This is the body of a connector that joins two buried power conductors end to end; bolts press each conductor into its trough. We need 20,000 a year.

Datum: the body's axis at mid-length.
- Conductors enter from both ends, copper or aluminium: round to 16.2 mm, or 90° sectors to 150 mm² (a stranded 150 mm² sector is rounded first).
- Two M18 × 1.5 bolts enter from above, square to the axis, 20 mm either side of the datum. Each presses with up to 13 kN.
- The bolts' breaking points suit a body top 25.25 mm above the trough's floor.
- A soft plate, 17.9 mm across and 2.5 mm thick, is squeezed into place at mid-length, centred on the conductors' line. It also closes any wider parts of the passage.
- Current is 400 A, and 21 kA for one second.
- A sleeve slides over: at most 33 mm across and 90 mm long, with no cutting edges.
- Mass is at most 100 g.

Copper would weigh about 280 g, so I choose tinned 6061-T6. A hollow extrusion supplies the whole channel: a 16.5 mm bore with 45° flanks rising into two lobes, 21 mm across, for sector corners. Broaching those from bar would cost more.

The bore lies 2 mm below the axis of a 30 mm body. That puts the top 15 + 2 + 8.25 = 25.25 mm above the trough and leaves 8.75 mm of roof. Below the countersink about 5.3 mm of that is threaded all round, but the bolts' breaking necks interrupt their thread. On small conductors only the 1.9 mm of thread between two necks may engage there, and the part-threads lower down, beside the bore, add the equal of some 1.4 mm. These two turns or so have about 120 mm² in shear, which 13 kN loads to about 110 MPa, against some 200 MPa that 6061-T6 bears. The 4.3 mm wall beside the lobes may yield locally at full load, to be tested; a 33 mm body would exceed the mass limit.

Beside a bolt hole about 290 mm² remains, or 1.4 A/mm² at 400 A. 

From each end I cut a 21.5 mm conical mouth to gather strands, and 0.7 mm deep grooves that bite through oxide and stop short of the plate's seat. The ends taper to 26.5 mm with a radiused rim for the sleeve. The bolt holes must not cut it either. At their sides the body's surface is only 12.0 mm above the axis, so 27 mm countersinks, which end 12.4 mm up, would leave two sharp edges of about 53°, each some 6 mm long, at every hole. I make the countersinks 30 mm: they end 11.5 mm up and chamfer each hole all round, so that no edge there is sharper than about 110°, and deburring after tapping finishes them. This takes 0.9 mm off the top of the thread, but the 1.9 mm between two necks still engages whole on small conductors.

The part in FreeCAD (millimetres):

```python
"""Barrel."""

import math

import FreeCAD as App
import Part
from FreeCAD import Vector

BARREL_D, BARREL_L = 30, 80
FACE_D, TAPER_L, RIM_R = 26.5, 6, 0.5
BOLT_SPACING = 40
BOLT_X = (-BOLT_SPACING / 2, BOLT_SPACING / 2)
THREAD_D = 18
COUNTERSINK_D, COUNTERSINK_ANGLE = 30, 120  # deep enough to chamfer the holes' low sides too
BORE_D, BORE_DROP = 16.5, 2
CHANNEL_W, LOBE_R, RIDGE_R = 21, 3, 1
FLANK_ANGLE = 45
MOUTH_D, MOUTH_ANGLE = 21.5, 100
GROOVE_PITCH, GROOVE_DEPTH, GROOVE_ROOT, GROOVE_ANGLE = 1.5, 0.7, 0.3, 60
GROOVE_TURNS = 24  # the grooves end short of the barrier
SEAT_D, BARRIER_T = 17.9, 2.5


def channel():
    """The extruded void about the bore's axis: a round bore whose flanks run up into two lobes."""
    slope = math.radians(FLANK_ANGLE)
    bore_r = BORE_D / 2
    lobe_y = CHANNEL_W / 2 - LOBE_R
    lobe_z = (lobe_y * math.sin(slope) + LOBE_R - bore_r) / math.cos(slope)
    lobe = Vector(lobe_y, lobe_z, 0)
    normal = Vector(math.sin(slope), -math.cos(slope), 0)
    low = normal * bore_r
    high = lobe + normal * LOBE_R

    # the ridge's rounding touches both the bore and the lobe from outside
    along = ((bore_r + RIDGE_R) ** 2 - (LOBE_R + RIDGE_R) ** 2 + lobe.Length ** 2) / (2 * lobe.Length)
    across = math.sqrt((bore_r + RIDGE_R) ** 2 - along ** 2)
    u = Vector(lobe).normalize()
    ridge = u * along + Vector(-u.y, u.x, 0) * across
    to_lobe = (lobe - ridge).normalize()
    to_bore = Vector(-ridge.x, -ridge.y, 0).normalize()

    right = [
        low,
        high,
        lobe + Vector(LOBE_R, 0, 0),
        ridge + to_lobe * RIDGE_R,
        ridge + (to_lobe + to_bore).normalize() * RIDGE_R,
        ridge + to_bore * RIDGE_R,
    ]
    left = [Vector(-p.x, p.y, 0) for p in right]
    edges = [
        Part.Arc(left[0], Vector(0, -bore_r, 0), right[0]).toShape(),
        Part.Arc(left[5], Vector(0, bore_r, 0), right[5]).toShape(),
    ]
    for p in (right, left):
        edges += [
            Part.makeLine(p[0], p[1]),
            Part.Arc(p[1], p[2], p[3]).toShape(),
            Part.Arc(p[3], p[4], p[5]).toShape(),
        ]
    return Part.Face(Part.Wire(Part.sortEdges(edges)[0]))


def groove_comb(half_turn):
    """Half a turn of all the contact grooves, along Z, joined inside the bore."""
    root_r, inner_r = BORE_D / 2 + GROOVE_DEPTH, BORE_D / 2 - 0.2
    half = GROOVE_ROOT / 2 + (root_r - inner_r) * math.tan(math.radians(GROOVE_ANGLE / 2))
    points = []
    for k in range(GROOVE_TURNS):
        z = k * GROOVE_PITCH
        points += [
            Vector(inner_r, 0, z - half),
            Vector(root_r, 0, z - GROOVE_ROOT / 2),
            Vector(root_r, 0, z + GROOVE_ROOT / 2),
            Vector(inner_r, 0, z + half),
        ]
    points.append(Vector(inner_r / 2, 0, GROOVE_TURNS * GROOVE_PITCH / 2))

    # each side of the section runs between the helices of its two corners
    helices = [
        Part.makeHelix(GROOVE_PITCH, GROOVE_PITCH / 2, p.x).Edges[0].translated(Vector(0, 0, p.z))
        for p in points
    ]
    faces = [Part.makeRuledSurface(a, b) for a, b in zip(helices, helices[1:] + helices[:1])]
    section = Part.Face(Part.makePolygon(points + points[:1]))
    faces += [section, section.transformed(half_turn.toMatrix())]

    shell = Part.makeShell(faces)
    shell.sewShape()
    comb = Part.Solid(shell)
    if comb.Volume < 0:
        comb.reverse()
    return comb


def barrel_profile():
    """Half section of the barrel's outside as (length, radius)."""
    end, r = BARREL_L / 2, BARREL_D / 2
    drop = r - FACE_D / 2
    taper_r = (TAPER_L ** 2 + drop ** 2) / (2 * drop)
    taper = Vector(end - TAPER_L, r - taper_r, 0)
    rim_y = taper.y + math.sqrt((taper_r - RIM_R) ** 2 - (TAPER_L - RIM_R) ** 2)
    rim = Vector(end - RIM_R, rim_y, 0)
    out = (rim - taper).normalize()

    right = [
        Vector(end - TAPER_L, r, 0),
        taper + (out + Vector(0, 1, 0)).normalize() * taper_r,
        taper + out * taper_r,
        rim + (out + Vector(1, 0, 0)).normalize() * RIM_R,
        Vector(end, rim_y, 0),
        Vector(end, 0, 0),
    ]
    left = [Vector(-p.x, p.y, 0) for p in right]
    edges = [Part.makeLine(left[0], right[0]), Part.makeLine(left[5], right[5])]
    for p in (right, left):
        edges += [
            Part.Arc(p[0], p[1], p[2]).toShape(),
            Part.Arc(p[2], p[3], p[4]).toShape(),
            Part.makeLine(p[4], p[5]),
        ]
    return Part.Face(Part.Wire(Part.sortEdges(edges)[0]))


end, r = BARREL_L / 2, BARREL_D / 2
half_turn = App.Placement(Vector(0, 0, GROOVE_PITCH / 2), App.Rotation(Vector(0, 0, 1), 180))
profile, void, comb = barrel_profile(), channel(), groove_comb(half_turn)
middle = App.Placement(
    Vector(0, 0, -BORE_DROP),
    App.Rotation(Vector(0, 1, 0), Vector(0, 0, 1), Vector(1, 0, 0), "ZXY"),
)
mouths = [
    App.Placement(
        Vector(side * end, 0, -BORE_DROP),
        App.Rotation(Vector(0, 1, 0), Vector(0, 0, -side), Vector(-side, 0, 0), "ZXY"),
    )
    for side in (-1, 1)
]
mouth_h = MOUTH_D / 2 / math.tan(math.radians(MOUTH_ANGLE / 2))

barrel = profile.revolve(Vector(0, 0, 0), Vector(1, 0, 0), 360)

bore = void.translated(Vector(0, 0, -end)).extrude(Vector(0, 0, BARREL_L))
barrel = barrel.cut(bore.transformed(middle.toMatrix()))

seat = Part.makeCylinder(SEAT_D / 2, BARRIER_T, Vector(0, 0, -BARRIER_T / 2))
barrel = barrel.cut(seat.transformed(middle.toMatrix()))

for mouth in mouths:
    cone = Part.makeCone(MOUTH_D / 2, 0, mouth_h)
    barrel = barrel.cut(cone.transformed(mouth.toMatrix()))

# the countersink's cone goes on above the barrel, to twice its height
sink_h = COUNTERSINK_D / 2 / math.tan(math.radians(COUNTERSINK_ANGLE / 2))
down = Vector(0, 0, -1)
for x in BOLT_X:
    sink = Part.makeCone(COUNTERSINK_D, 0, 2 * sink_h, Vector(x, 0, r + sink_h), down)
    hole = Part.makeCylinder(THREAD_D / 2, r + BORE_DROP, Vector(x, 0, r), down)
    barrel = barrel.cut(sink.fuse(hole))

# the two halves of each turn meet in the lobes, clear of the barrel
for mouth in mouths:
    for place in (mouth, mouth * half_turn):
        barrel = barrel.cut(comb.transformed(place.toMatrix()))

result = barrel
Part.show(result)
```
